In a prosthetic foot a J-shaped leaf spring is bolted on top of the sole at the heel, and this piece lies between them to catch the spring gradually as the shank leans forward, under 3,070 N on the forefoot at every running stride. From the midpoint between the heel bolts, on the spring's underside, the spring is flat and 44 mm wide for 10 mm ahead and then bends upward on a 45 mm radius; behind, it ends in a half circle of 22 mm radius centred 5 mm back. The sole's top runs parallel to 22 mm ahead, then falls away on a 95 mm arch and must be free to bend from 65 mm on; two nut barrels of 11.95 mm pass through, 21 mm apart across the foot, and wet, salty service and 400 pieces a year complete the picture.

The spring has to land softly, not on an edge. So the front of the piece is a cradle of 48 mm radius, tangent to the spring where its 45 mm bend starts. The gap grows from nothing to about 0.7 mm near the ridge, and the spring closes it progressively as it opens. A 45 mm cradle would touch along its whole length from the start.

The ridge stands about 16 mm above the sole and is rounded to 2 mm. In front of it a hollow ramp runs down to a nose 59 mm ahead of the bolts, which leaves the forefoot free. Under the clamp only 2.5 mm of thickness remains.

Carbon and epoxy suit the wet and match the neighbours. Ply drops form the wedge in a wide panel, cured on a steel tool in the autoclave. Each piece is then routed out, with holes reamed to 12 mm for the barrels.

CAD program (CadQuery, mm):

```python
"""Tongue. The origin is the centre of the spring's 45 mm bend: 10 mm ahead of the midpoint between the heel bolts, and 45 mm above the spring's underside.
x runs across the foot, y to the heel, and z up, square to the spring's flat."""

from math import cos, radians, sin, sqrt
import cadquery as cq

PACK_HALF = 22
OUTER_R = 45
TAIL_ROUND = 15  # centre of the round end
HEEL_BOLT_AT = 10
HEEL_BOLT_PITCH = 21
BARREL_HOLE = 12
BARREL_LEAD = 0.5
TONGUE_T = 2.5  # its tail, under the spring
CRADLE_R, CRADLE_ANGLE, RIDGE_R = 48, 45, 2
RAMP_MID, NOSE = (-38, -42.5), (-49, -50)
NOSE_R, TONGUE_EDGE = 18, 1.2
ARCH_FROM = -12
ARCH_R = 95
SOLE_R = OUTER_R + TONGUE_T  # from the centre of the bend down to the sole
HEEL_BOLTS = [(side * HEEL_BOLT_PITCH / 2, HEEL_BOLT_AT) for side in (1, -1)]

RIDGE = (-CRADLE_R * sin(radians(CRADLE_ANGLE)), -OUTER_R + CRADLE_R * (1 - cos(radians(CRADLE_ANGLE))))


def arch_z(y):
    """Height of the arch under the tongue."""
    return -SOLE_R - ARCH_R + sqrt(ARCH_R**2 - (y - ARCH_FROM) ** 2)


def tongue_side():
    """A wedge on the arch: a ramp in front, a cradle behind that the main spring rolls onto, and a tail that the heel bolts clamp."""
    end = TAIL_ROUND + PACK_HALF + 1
    nose = NOSE[0] - 1
    arch_mid = (nose + ARCH_FROM) / 2
    return (
        cq.Workplane("YZ")
        .moveTo(ARCH_FROM, -SOLE_R)
        .lineTo(end, -SOLE_R)
        .lineTo(end, -OUTER_R)
        .lineTo(0, -OUTER_R)
        .tangentArcPoint(RIDGE, relative=False)
        .threePointArc(RAMP_MID, (nose, NOSE[1]))
        .lineTo(nose, arch_z(nose))
        .threePointArc((arch_mid, arch_z(arch_mid)), (ARCH_FROM, -SOLE_R))
        .close()
        .extrude(PACK_HALF + 1, both=True)
        .edges("|X")
        .edges(">Z")
        .fillet(RIDGE_R)
    )


def tongue_plan():
    return (
        cq.Workplane("XY")
        .moveTo(PACK_HALF, TAIL_ROUND)
        .lineTo(PACK_HALF, NOSE[0])
        .lineTo(-PACK_HALF, NOSE[0])
        .lineTo(-PACK_HALF, TAIL_ROUND)
        .threePointArc((0, TAIL_ROUND + PACK_HALF), (PACK_HALF, TAIL_ROUND))
        .close()
        .extrude(2 * SOLE_R, both=True)
        .edges("|Z")
        .edges("<Y")
        .fillet(NOSE_R)
    )


part = tongue_side().intersect(tongue_plan())

# the rim of the top: ramp, ridge, cradle and tail
part = (
    part.faces()
    .filter(lambda face: face.normalAt().z > 0.01)
    .edges("(not |X) or <Y")
    .fillet(TONGUE_EDGE)
)

# the mouths of the barrels' holes in the underside of the heel
result = (
    part.copyWorkplane(cq.Workplane("YX", origin=(0, 0, -SOLE_R)))
    .pushPoints([(y, x) for x, y in HEEL_BOLTS])
    .cskHole(BARREL_HOLE, BARREL_HOLE + 2 * BARREL_LEAD, 90)
)
```
